Twelve separately wound teeth close into the stator ring of a small servo motor, 52 outside and 30 inside, and this is one sheet of a tooth's 30 mm iron core, in a field of 200 Hz at rated speed. Each tooth spans 30 degrees, locates on its two neighbours, is welded to them along the outer seams without standing above the 52 mm that a frame grips, and must be found in angle from outside; an end insulator plugs in with a 1.45 mm peg at radius 24.1 on the tooth's centreline. The sheets, 59 of these and an end sheet that is a part of its own, have to hold together as a block before winding, the coil needs 22 mm² on each side of the tooth, and we use 28.3 million a year.

At 28 million a year the sheet comes from a progressive die, and the die should stack it too. Two half-sheared dimples, 0.8 across and 0.25 high, press each sheet into the next. The end sheet is pierced in their place, so that the die parts one block from the next and no dimple stands out under the insulator. M400-50A at 0.5 mm is a common grade that keeps eddy losses moderate at 200 Hz.

The tooth is 4 wide. The yoke is 3 deep behind the tooth, which leaves metal for the dimples and the 1.5 mm hole for the peg, and narrows to 1.8 at the joints. There it carries little more than half a tooth's flux, but over less than half the tooth's width, so it is the core's tightest place. Shoes of 12 degrees a side leave 1.6 mm between teeth at the bore and hold the coil in.

A round tongue of 0.6 radius on one side fits a groove 0.02 larger on the next tooth. Chamfers of 0.4 at the outer corners sink the weld below the 52 mm surface, and a small groove at mid-back gives the angle to a fixture.

The model, in FreeCAD:

```python
"""Lamination. Two half-sheared dimples lock it into the next one as the die stacks them."""

import math
import FreeCAD as App
import Part
from FreeCAD import Vector


def sin(degrees):
    return math.sin(math.radians(degrees))


def cos(degrees):
    return math.cos(math.radians(degrees))


def polar(radius, degrees):
    return Vector(radius * cos(degrees), radius * sin(degrees), 0)


SLOTS = 12
SHEET_T = 0.5
STATOR_R = 26
BORE_R = 15
HALF_PITCH = 180 / SLOTS
TOOTH_W, YOKE_Y, SHOE_Y, SHOE_ANGLE, SHOE_T, TOOTH_ROOT_R = 4, 23, 16.2, 12, 0.6, 0.3
TONGUE_AT, TONGUE_R, SEAM_CHAMFER = 24.75, 0.6, 0.4  # two chamfers sink a seam's weld below the fit
INDEX_GROOVE_R = 0.5  # the shrinking fixture clocks the stator by this groove, and the frame by its ridges
STACK_HOLE = 1.5
STACK_HOLE_AT = Vector(0, 24.1, 0)
DIMPLE_D, DIMPLE_H, DIMPLE_AT = 0.8, 0.25, [Vector(sx * 3, 24.4, 0) for sx in (1, -1)]


def lamination_outline():
    """Its origin is the motor's axis, and its tooth points inward from +y."""
    yoke_r, chamfer_angle = YOKE_Y / cos(HALF_PITCH), math.degrees(SEAM_CHAMFER / STATOR_R)
    root_x, root_y = TOOTH_W / 2 + TOOTH_ROOT_R, YOKE_Y - TOOTH_ROOT_R
    tooth = [polar(BORE_R, 90 - SHOE_ANGLE), polar(BORE_R + SHOE_T, 90 - SHOE_ANGLE),
             Vector(TOOTH_W / 2, SHOE_Y, 0), Vector(TOOTH_W / 2, root_y, 0)]
    root = Vector(root_x - TOOTH_ROOT_R * cos(45), root_y + TOOTH_ROOT_R * sin(45), 0)
    yoke = [Vector(root_x, YOKE_Y, 0), polar(yoke_r, 90 - HALF_PITCH),
            polar(STATOR_R - SEAM_CHAMFER, 90 - HALF_PITCH), polar(STATOR_R, 90 - HALF_PITCH + chamfer_angle)]

    def left(p):
        return Vector(-p.x, p.y, 0)

    edges = Part.makePolygon(tooth).Edges
    edges.append(Part.Arc(tooth[-1], root, yoke[0]).toShape())
    edges += Part.makePolygon(yoke).Edges
    edges.append(Part.Arc(yoke[-1], Vector(0, STATOR_R, 0), left(yoke[-1])).toShape())
    edges += Part.makePolygon([left(p) for p in reversed(yoke)]).Edges
    edges.append(Part.Arc(left(yoke[0]), left(root), left(tooth[-1])).toShape())
    edges += Part.makePolygon([left(p) for p in reversed(tooth)]).Edges
    edges.append(Part.Arc(left(tooth[0]), Vector(0, BORE_R, 0), tooth[0]).toShape())
    return Part.Face(Part.Wire(edges))


lamination = lamination_outline().extrude(Vector(0, 0, SHEET_T))
tongue = Part.makeCylinder(TONGUE_R, SHEET_T, polar(TONGUE_AT, 90 + HALF_PITCH))
lamination = lamination.fuse(tongue).removeSplitter()
for radius, at in [
    (TONGUE_R + 0.02, polar(TONGUE_AT, 90 - HALF_PITCH)),
    (INDEX_GROOVE_R, Vector(0, STATOR_R, 0)),
    (STACK_HOLE / 2, STACK_HOLE_AT),
]:
    lamination = lamination.cut(Part.makeCylinder(radius, SHEET_T + 2, at - Vector(0, 0, 1)))

for at in DIMPLE_AT:
    lamination = lamination.fuse(Part.makeCylinder(DIMPLE_D / 2, SHEET_T + DIMPLE_H, at)).removeSplitter()
    lamination = lamination.cut(Part.makeCylinder(DIMPLE_D / 2, DIMPLE_H, at))

result = lamination
Part.show(result)
```
